The sheet-metal guard round a horizontal chain wheel stands on four posts, and this is the post.

Its lower end is welded to a flat steel plate, 170 mm wide. The posts stand 68 mm either side of that plate's centre line and 124 mm either side of its middle. The underside of the guard's floor lies 156 mm above the plate. The floor is 3 mm thick and has a 10 mm hole over each post for an M8 screw from above. The guard weighs about 12 kg and gets the odd knock from people working at the hoist. It must come off with ordinary tools. Sixteen posts a year, used indoors.

Four posts share 12 kg, so weight decides nothing. What matters is a sound weld at the foot, a good thread at the top and equal heights.

I take 20 mm round bar in S235, sawn to 156 mm. The diameter leaves 6 mm of metal round an M8 thread. At the foot it leaves 7 mm between the post and the plate's edge, enough for a fillet weld all round.

The thread is tapped straight into the top end, 16 mm deep. An M8 x 16 screw through the 3 mm floor uses 13 mm of it and cannot bottom. The floor rests on the full end face of the bar, so no collar or nut is needed, and four screws free the guard from its posts.

The part in build123d (millimetres):

```python
"""Guard post."""

import math
from typing import NamedTuple
from build123d import *

BOX_TOP = 1012
GUARD_Z = 1168
POST_D = 20
Z = Vector(0, 0, 1)
ON_BASE = (Align.CENTER, Align.CENTER, Align.MIN)
PITCH = {3: 0.5, 4: 0.7, 5: 0.8, 6: 1, 8: 1.25, 10: 1.5, 12: 1.75, 14: 2, 16: 2}


class Bore(NamedTuple):
    """A drilled hole: its mouth, the way in, size and depth. With a pitch it is tapped so deep."""

    at: Vector
    way: Vector
    d: float
    deep: float
    pitch: float = 0
    blind: bool = False

    @property
    def core(self):
        return round((self.d - self.pitch) * 10 + 0.01) / 10

    @property
    def drill_depth(self):
        return self.deep + math.ceil(3 * self.pitch) * self.blind


def tapped(spots, way, size, deep, blind=False, pitch=None):
    return [Bore(Vector(spot), way, size, deep, pitch or PITCH[size], blind) for spot in spots]


POST_HOLE = tapped([(0, 0, GUARD_Z - BOX_TOP)], -Z, 8, 16, True)


def cut_holes(holes):
    for hole in holes:
        with Locations(Plane(hole.at, z_dir=hole.way)):
            Cylinder(hole.d / 2, hole.deep, align=ON_BASE, mode=Mode.SUBTRACT)
            if hole.blind:
                Cylinder(hole.core / 2, hole.drill_depth, align=ON_BASE, mode=Mode.SUBTRACT)
                with Locations((0, 0, hole.drill_depth)):
                    Cone(hole.core / 2, 0, 0.3 * hole.core, align=ON_BASE, mode=Mode.SUBTRACT)


with BuildPart() as post:
    Cylinder(POST_D / 2, GUARD_Z - BOX_TOP, align=ON_BASE)
    cut_holes(POST_HOLE)

result = post.part
```
